Design the mount that lets a curved end cover of a hospital cart be pulled off and put back by hand.

- The cover is 3 mm ABS. Its inner face has a 341 mm radius about a vertical axis.
- It is held to a flat, upright steel plate, 2 mm thick, whose outer face is 302 mm from that axis.
- Each mount's centre line is square to the plate and 130 mm to one side of the axis.
- The plate has a 10.5 mm hole on that line, which must locate the cover.
- On the rear plate, a 1 mm thick hinge leaf lies beside one of these holes. Its edge is 13 mm from the hole's centre, towards the axis.
- The holding force comes from a ring magnet, 20 mm outside, 10 mm bore, 5 mm thick, touching the steel.
- The mount becomes a permanent part of the cover, with no mark outside.
- Needed: 1,600 a year, for left and right, front and rear.

1,600 small pieces a year justify a simple two-plate mould. ABS bonds well to an ABS cover.

The mount is a cup 24.4 mm across. The magnet lies in a 5 mm deep pocket, flush with the rim, so it meets the steel directly. It is glued in: the pocket is 0.2 mm wider than the magnet, which would otherwise stay on the steel when the cover is pulled off. A 9.4 mm peg passes through the magnet and 8 mm beyond the rim. Its tapered nose finds the 10.5 mm hole and leaves about 0.6 mm of play all round.

The hinge on the rear plate limits the cup's width. The rim clears the leaf by 0.8 mm, more than the peg's play, and a 2 mm wall is left round the magnet. A cup 25.6 mm across would clear the leaf by only 0.2 mm, so it could land about 0.4 mm onto the leaf and hold the magnet off the steel.

Behind the pocket's 2.5 mm floor, a skirt reaches to the cover. Its end is cut to the 341 mm radius, so the whole mount is about 8 mm high on the outer side and 18 mm on the inner. One shape serves both sides, turned half round.

Peg and skirt are hollow, which keeps the walls between 1.8 and 2.8 mm and avoids sink marks. All walls taper away from the rim, so the mould needs no slides.

The part in OpenSCAD (millimetres):

```openscad
/*
Curved cover mount.

The origin lies on the mount's centre line at the plate's outer face. Z points to the cover, Y is upright,
and the cover's vertical axis lies at x = -130, z = -302.
*/

$fn = 96;

SKIN = 3;  // wall of the vacuum-formed covers
BODY_R = 344;
MOUNT_D = 24.4;  // the rim clears the hinge leaf by more than the peg's play
MOUNT_H = 39;
MOUNT_WALL = 2.5;
MOUNT_DRAFT = 0.6;
PEG_D = 9.4;
MAGNET = [20, 10, 5];
END_MOUNT_X = 130;
THIN = 2;
END_Y = 300;

// A cup for a ring magnet round a hollow locating peg, on a skirt that is bonded to the cover.
module magnet_cup() {
    lean = tan(MOUNT_DRAFT);
    floor_z = MAGNET[2] + MOUNT_WALL;
    r = MOUNT_D / 2;
    seat = MAGNET[0] / 2 + 0.1;
    peg = PEG_D / 2;

    rotate_extrude()
        polygon([
            [0, -8],
            [peg - 1.7, -8],
            [peg - 0.1, -3],
            [peg, MAGNET[2]],
            [seat, MAGNET[2]],
            [seat + 0.1, 0],
            [r, 0],
            [r - MOUNT_H * lean, MOUNT_H],
            [seat + (MOUNT_H - floor_z) * lean, MOUNT_H],
            [seat, floor_z],
            [peg - 2.2, floor_z],
            [peg - 3, -5.5],
            [0, -5.5]
        ]);
}

intersection() {
    magnet_cup();
    translate([-END_MOUNT_X, 0, -END_Y - THIN])
        rotate([90, 0, 0])
            cylinder(r = BODY_R - SKIN, h = 2 * MOUNT_D, center = true, $fn = 720);
}
```
